We need the hidden stiffener of a plastic fork that holds a router's tool holder. Datum: midway between the locating pins, on the rack face; y points to the holder, whose axis is at y 60.5.

- Pins: shanks 5.02 mm, 8.5 mm long, at x ±20, y 0.
- M6 screws at x ±20, y −10, 5 N·m each; their 12 mm washers bear 9.1 mm above the aluminium rack.
- Plastic: 0.1 to 12.1 mm up, 3 mm over our main faces; injecting it must not shift us. Rear edge y −16; half-width 29 at y −14, 33.7 at y 39; flexes beyond y 45.
- Clear the holder's seat (radius 25.2), the central slot (end radius 6.6 at y 20.8, sides spreading 7.5° each) and, by 1.5 mm, a 15 × 17 mm pocket at y −0.9, 4 mm deep from the rack.

Load: 150 N upward at the holder's axis. Coolant mist. 10,000 a year.

The screws decide the sleeves and the material. Each pulls about 4.2 kN through a sleeve of 10.2 mm round a 6.6 mm hole, or 88 MPa. The 150 N pull, 70.5 mm ahead, adds 62 MPa at the rear edge. The rack bears these 150 MPa, as aluminium such as 6082-T6 yields at about 250. Sleeves of 8.2 mm would press on it with 225 + 168 = 393 MPa, so they would sink in and the screws slacken.

Mild steel yields at about 235 MPa and would bear 150 too. But M6 screws are commonly tightened to 10 N·m, and a fitter who does so here doubles their pull: 176 + 62 = 238 MPa. So I use 42CrMo4, zinc plated against the mist.

The plate is a 6 mm thick U whose legs pass either side of the slot. Its bridge thins to 3.5 mm over the pocket. Collars of 10.2 mm take the pins. Each just runs into its sleeve, and a web 6 mm wide fills the narrow notches between them, up to 1.6 mm short of the rack. A 5 mm stud on each leg is 12.1 mm tall, so the closed mould grips it and the melt can't lift the legs. Four 4 mm holes let the plastic tie through.

Investment casting forms all this in one piece. Collars, sleeves and studs end in one plane, milled in the same set-up that drills and reams the holes. The plate's edges are rounded, to 1 mm on the rack side, so that they start no cracks in the plastic.

The model, in build123d:

```python
"""Core. The origin lies on the holder's axis, 60.5 mm ahead of the brief's datum; the rack face is on top, at z 12.1."""

from build123d import *

def paired(*places):
    """Each place of the right half, and its twin on the left."""
    return [(side * x, y) for x, y in places for side in (-1, 1)]


THICK = 12
MID = THICK / 2  # the mould's parting
PARTING = Plane.XY.offset(MID)
PITCH = 40
PIN_Y = -60.5
SCREW_Y = PIN_Y - 10
SCREW_HOLE = 6.6
PROUD = 0.1  # the steel stands above the plastic where rack and washers bear
MOUNT_Z = THICK + PROUD
PINS = paired((PITCH / 2, PIN_Y))
SCREWS = paired((PITCH / 2, SCREW_Y))
POCKET_W, POCKET_L, POCKET_R, POCKET_Y = 15, 17, 2.5, -61.4
POCKET_DEPTH = 4
SKIN = 3  # plastic over each face of the core
CORE_REAR = -75.7  # just behind the sleeves
CORE = [(0, -74), (13, -74), (18.5, CORE_REAR), (25, CORE_REAR), (26.8, -73), (30.7, -21.5), (20.5, -21.5), (18, -19.5),
        (11.8, -24.2), (9.5, -43), (5, -48.5), (0, -48.5)]
CORE_R, CORE_EDGE_R, CAST_R = 2, 1, 0.6
LINING = 1.5  # plastic between the pocket and the core
BRIDGE_T = THICK - POCKET_DEPTH - LINING - SKIN
KEY_D, KEYS = 4, [(17, -33), (19, -45)]  # holes that tie the two skins together
STUD_D, STUD = 5, (24.7, -27)
COLLAR_D = 10.2
SLEEVE_D = 10.2  # spreads the screws' pull on the aluminium rack
WEB_W, WEB_Z = 6, THICK - 1.5  # fills the notches between collar and sleeve
SHANK_D = 5
HOLE_CHAMFER = 0.2


def make_core_blank(stock=0):
    """The core without its drilled holes, and with so much stock on what reaches the mounting face."""
    with BuildPart() as blank:
        with BuildSketch(Plane.XY.offset(SKIN)) as plate:
            Polygon(*CORE, align=None)
            fillet(plate.vertices().filter_by(lambda v: v.X > 0), CORE_R)
            with Locations(*KEYS):
                Circle(KEY_D / 2, mode=Mode.SUBTRACT)
            mirror(about=Plane.YZ)
        extrude(amount=THICK - 2 * SKIN)
        fillet(blank.edges().group_by(Axis.Z)[0], CAST_R)
        # The bridge is sunk under the body's pocket
        with BuildSketch(Plane.XY.offset(SKIN + BRIDGE_T)), Locations((0, POCKET_Y)):
            RectangleRounded(POCKET_W + 2 * LINING, POCKET_L + 2 * LINING, POCKET_R + LINING)
        extrude(amount=THICK, mode=Mode.SUBTRACT)
        fillet(blank.edges(Select.LAST).group_by(Axis.Z)[0], CAST_R)
        fillet(blank.edges().group_by(Axis.Z)[-1], CORE_EDGE_R)
        # Studs that stand between the mould's halves
        with BuildSketch(), Locations(*paired(STUD)):
            Circle(STUD_D / 2)
        extrude(amount=MOUNT_Z + stock)
        fillet(blank.edges(Select.NEW), CAST_R)
        # Collars and sleeves bear on the rack, so that the screws clamp steel only
        with BuildSketch(PARTING), Locations(*PINS):
            Circle(COLLAR_D / 2)
        extrude(amount=MOUNT_Z + stock - MID)
        fillet(blank.edges(Select.NEW), CAST_R)
        with BuildSketch(PARTING), Locations(*SCREWS):
            Circle(SLEEVE_D / 2)
        extrude(amount=MOUNT_Z + stock - MID)
        with BuildSketch(Plane.XZ.offset(-PIN_Y)), Locations(*paired((PITCH / 2, WEB_Z))):
            RectangleRounded(WEB_W, WEB_Z - MID, CORE_EDGE_R, align=(Align.CENTER, Align.MAX))
        extrude(amount=PIN_Y - SCREW_Y)
    return blank.part


with BuildPart() as core:
    add(make_core_blank())
    with Locations(Plane.XY.offset(MOUNT_Z)):
        with Locations(*PINS):
            CounterSinkHole(SHANK_D / 2, SHANK_D / 2 + HOLE_CHAMFER, counter_sink_angle=90)  # 5 H7
        with Locations(*SCREWS):
            Hole(SCREW_HOLE / 2)

result = core.part
```
